A floor suction hood of welded stainless steel narrows to a neck, and a tube leaves through the neck's back wall. The neck is far wider than the tube, so air slows there and drops its dust. This part closes off the neck's right-hand side.

Datum: inner face of the back wall, tube axis, and top of the removable sole.
- The right side wall's inner face is 107.5 mm from the tube axis. It runs straight to 34.5 mm forward of the back wall, then curves outward where the hood widens.
- The roof's underside is 32.5 mm above the sole.
- The left side of the air's path is a straight wall, 22.5 mm from the tube axis.
- The tube's socket is 40 mm in diameter outside.
- A 10 mm screw boss stands in the corner, its axis 5 mm from back and side wall; keep clear of it.
- 35 l/s must move at 20 m/s or more.
- Abrasive dust; 150 a year.

At 35 l/s and 20 m/s the passage may have at most 1,750 mm², so at 32.5 mm high it may be 54 mm wide. I put the new wall's face 22.5 mm from the tube axis, level with the wall opposite. That makes 45 mm and 24 m/s, and leaves 2.5 mm beside the tube's socket.

The part is one strip with one bend. The short leg runs forward from the back wall, and the long leg crosses to the side wall, 34 mm ahead of the back wall, at the end of the side wall's straight part. The screw boss lies in the dead corner behind it.

304 sheet, 1.5 mm thick, welds to the hood without a change of metal and stands up to the dust. The strip is laser cut to the full 32.5 mm height, so it reaches from roof to sole.

The part in OpenSCAD (millimetres):

```openscad
// Hood throat right. x points forward, y to the left, z up; the brief's datum (back wall, tube axis, sole top) lies at x = 104.5, y = 31, z = 11.

$fn = 96;

RIGHT = -1;
TUB_HALF = 102;
TUBE_Y = 31;
HOOD_BACK = 141.5;
HOOD_TOP = 45.5;
HOOD_T = 2;
NECK_HALF = 79;
SOLE_Z = 7;
SOLE_T = 4;
WALL_T = 2.5;
THROAT_W = 45;
THROAT_T = 1.5;

SOLE_TOP = SOLE_Z + SOLE_T;
WALL_TOP = HOOD_TOP - HOOD_T;
side = RIGHT;

// The middle line of the sheet: from the back wall to the front, then along it to the end
back = TUB_HALF + WALL_T;
front = HOOD_BACK - 3;
y = TUBE_Y + side * (THROAT_W + THROAT_T) / 2;
end = side * (NECK_HALF - WALL_T);

// A rectangle with one corner at the centre of the bend, running past both ends of the sheet
module bend_core(thickness) {
    margin = 4 * thickness;
    radius = 1.5 * thickness;
    translate([back - margin, end - margin])
        square([front - radius - back + margin, y - radius - end + margin]);
}

// The section of bent sheet; the bend has an inside radius of one thickness
module bent_strip(thickness) {
    intersection() {
        difference() {
            offset(r = 2 * thickness) bend_core(thickness);
            offset(r = thickness) bend_core(thickness);
        }
        translate([back, end])
            square([front - back + thickness, y - end + thickness]);
    }
}

// Blanks off a corner of the neck, so that the air keeps its speed on its way to the tube
translate([0, 0, SOLE_TOP])
    linear_extrude(height = WALL_TOP - SOLE_TOP)
        bent_strip(THROAT_T);
```
